- Purpose: the last guide for a cable trunk before it leaves a soft glove for the forearm.
- It lies on the palm side of a stretch-knit cuff, 37 mm long, midway between the cuff's edges.
- The trunk is 3.5 mm across with a smooth plastic jacket. It slides through as the wrist moves, and swings a little from side to side.
- The knit is 0.5 mm thick. Two turns of 0.5 mm thread, side by side, tie the part down.
- The load is a few newtons in any direction.
- Keep it within 10 mm of length and 8 mm of height, so that the cuff can stretch and roll.
- 50 a year, washed with the glove.

A short guide disturbs the cuff least and lets the trunk swing, so the collar is only 7 mm long. The bore is 3.8 mm, which leaves 0.3 mm for sliding, and it flares to 4.2 mm at both ends to spare the jacket.

The thread needs a place that it can't slip out of. Grooves would cut into a wall of only 0.85 mm, so the barrel carries two raised beads instead. They are 1.4 mm wide and bring the diameter from 5.5 to 6.2 mm. The 3 mm between them holds both turns of thread. All outer corners are rounded, since the part rubs on clothing.

PA12, powder printed with the bore upright, gives the beads and the flared bore in one step.

The model, in CadQuery:

```python
"""Cuff collar."""

import cadquery as cq

TRUNK = 3.5
COLLAR_BORE = TRUNK + 0.3
COLLAR_SIZES = {"wrist": (14, 6.2), "cuff": (7, 5.5)}  # length, outside
CUFF_COLLAR_BEAD = 2.2


def lashed_barrel(start, end, outside):
    """A barrel along x."""
    return (
        cq.Workplane("YZ", origin=(start, 0, 0))
        .circle(outside / 2)
        .extrude(end - start)
        .edges("%CIRCLE")
        .fillet(0.5)
    )


def passage(*corners):
    """A round hollow along x, through corners of (x, diameter)."""
    return (
        cq.Workplane("XY")
        .polyline([(corners[0][0], 0), *[(x, d / 2) for x, d in corners], (corners[-1][0], 0)])
        .close()
        .revolve(360, (0, 0, 0), (1, 0, 0))
    )


end, outside = COLLAR_SIZES["cuff"][0] / 2, COLLAR_SIZES["cuff"][1]
collar = lashed_barrel(-end, end, outside)
for x in (-CUFF_COLLAR_BEAD, CUFF_COLLAR_BEAD):  # the thread lies between two beads
    collar = collar.union(lashed_barrel(x - 0.7, x + 0.7, outside + 0.7))
collar = collar.cut(
    passage((-end, COLLAR_BORE + 0.4), (0.3 - end, COLLAR_BORE), (end - 0.3, COLLAR_BORE), (end, COLLAR_BORE + 0.4))
)

result = collar
```
